Three lead-acid batteries stand on the floor of a fast boat. Each needs a tray that stops it sliding sideways; that is 36 trays a year.

The battery is 330 long, 172 wide and 215 high, and weighs 32 kg. A separate strap passes over it lengthwise, and comes down to the floor at both ends. The strap's legs are 331 apart inside, and they hold the battery lengthwise and down. The tray must fit between them.

The floor is 4 mm aluminium plate. Allow for 1 g sideways in a hard turn, 320 N, and 4.7 g downward when the boat lands off a wave. Bilge water and spilt acid must not collect under the battery. The battery is lowered in from above by hand, through a hatch.

Since the strap already holds the ends, the tray needs only a floor and two sides. I fold a channel from 3 mm 5052-H32, cut by laser and bent twice. The open ends let water run out.

It is 330 long, which fits between the strap's legs with 1 to spare. Inside it is 180 wide, 4 more than the battery on each side, so 32 kg can be lowered in without jamming.

The sides are 40 high, enough to guide the battery and hold its foot. If the whole 320 N pushes at the top of one side, the bend sees 6 × 320 × 37 / (330 × 3²) = 24 MPa. The landing load goes straight through the flat floor into the plate below.

The inside bend radius is 4, as much as the gap, so the corners clear the case only while it stands in the middle. In a hard turn its lower edge slides onto the bend before it reaches the side, and the strap keeps it from climbing out. There are no holes, because the tray is welded down.

The part in OpenSCAD (millimetres):

```openscad
// Battery tray.

$fn = 96;

BATTERY = [330, 172, 215];
STRAP_T = 3;

half = BATTERY[1] / 2 + 7;
height = 40;
bend_r = 7;  // outside of the fold
eps = 0.01;

// Upright section with its two lower corners rounded.
module trough(half, bottom, top, r) {
    hull() {
        for (side = [-1, 1])
            translate([side * (half - r), bottom + r])
                circle(r);
        translate([-half, bottom + r])
            square([2 * half, top - bottom - r]);
    }
}

// The section of a folded strip, open at the top.
module band(half, height, r, thickness) {
    difference() {
        trough(half, 0, height, r);
        trough(half - thickness, thickness, height + eps, r - thickness);
    }
}

module folded_strip(half, height, r, thickness, width) {
    rotate([90, 0, 90])
        linear_extrude(width, center = true)
            band(half, height, r, thickness);
}

folded_strip(half, height, bend_r, STRAP_T, BATTERY[0]);
```
